An observatory dome turns on a large slewing ring with outside teeth. A gearmotor on the dome drives itself round that ring through this part.

- Ring: module 6, 194 teeth, 20° pressure angle, 50 mm face width. Its upper face is level with the shoulder of the motor's shaft.
- Distance between axes: 642 mm; the motor slides 3 mm each way to set the backlash.
- Shaft: upright, 40 mm across, 58 mm long below its shoulder, with a 12 mm wide DIN 6885 key. An M12 screw and a washer in its lower end must clamp the part against the shoulder.
- Torque on this shaft: 93 Nm in service, 206 Nm peak, both ways, at up to 49 rpm.
- Outdoor air, -20 to +35 °C, greased.
- Quantity: six a year.

Axis distance and module fix the count: 2 × 642 / 6 - 194 = 20 teeth. At the 60 mm pitch radius, 206 Nm is 3.4 kN on a tooth. Over the ring's 50 mm face that gives about 36 MPa of bending, so plain C45 needs no hardening for strength.

I make it 59 mm wide. It covers the whole ring and stands 1 mm past the shaft's end, so the washer presses on the pinion and not on the shaft. Each flank is 0.15 mm thin, which leaves some backlash at the nominal distance; the motor's slide sets the rest.

The key bears on 3 mm of height in the hub over about 50 mm, roughly 70 MPa at peak. Nearly 30 mm of steel remains between keyway and tooth root. The blank is turned and bored, the teeth are hobbed, the keyway is broached, and blackening under grease keeps rust off.

CAD program (FreeCAD, mm):

```python
"""Dome pinion."""

import math
import FreeCAD as App
import Part
from FreeCAD import Vector


def sin(degrees):
    return math.sin(math.radians(degrees))


def cos(degrees):
    return math.cos(math.radians(degrees))


def polar(r, degrees):
    return r * cos(degrees), r * sin(degrees)


SLEW_MODULE = 6
SLEW_PINION = 20
PINION_H = 59
BACKLASH = 0.3
DOME_SHAFT = (40, (12, 23.3))


def gear_outline(module, count):
    """Hobbed involute teeth of 20 degrees, the first on +x."""
    pitch_r, corner = module * count / 2, module / 4
    involute = lambda r: math.degrees(math.tan(a := math.acos(min(1, pitch_r * cos(20) / r))) - a)
    half = lambda r: 90 / count - math.degrees(BACKLASH / 2 / pitch_r) + involute(pitch_r) - involute(r)
    land = math.pi * module / 4 + BACKLASH / 2 - (module * sin(20) + corner) / cos(20)

    def root(lean):
        """Where the hob's rounded corner cuts."""
        side = module * sin(lean) / cos(lean)
        x, y = pitch_r - module - corner * cos(lean), side + corner * sin(lean)
        return math.hypot(x, y), 180 / count - math.degrees(math.atan2(y, x) - (side - land) / pitch_r)
    flank, steps = ([root(lean) for lean in (0, 25, 45, 60, 70)], 6) if count < 100 else ([(pitch_r - 1.25 * module, half(pitch_r - 1.25 * module))], 1)
    flank += [(r, half(r)) for k in range(1, steps + 1) for r in [flank[-1][0] + (pitch_r + module - flank[-1][0]) * k / steps]]
    return [polar(r, 360 * k / count + way * a) for k in range(count) for way in (-1, 1) for r, a in flank[::-way]]


def pinion(module, count, width, bore, key):
    points = [Vector(x, y, 0) for x, y in gear_outline(module, count)]
    wheel = Part.Face(Part.makePolygon(points + points[:1])).extrude(Vector(0, 0, width))
    wheel = wheel.cut(Part.makeCylinder(bore / 2, width))
    return wheel.cut(Part.makeBox(key[1], key[0], width, Vector(0, -key[0] / 2, 0)))


result = pinion(SLEW_MODULE, SLEW_PINION, PINION_H, *DOME_SHAFT)
Part.show(result)
```
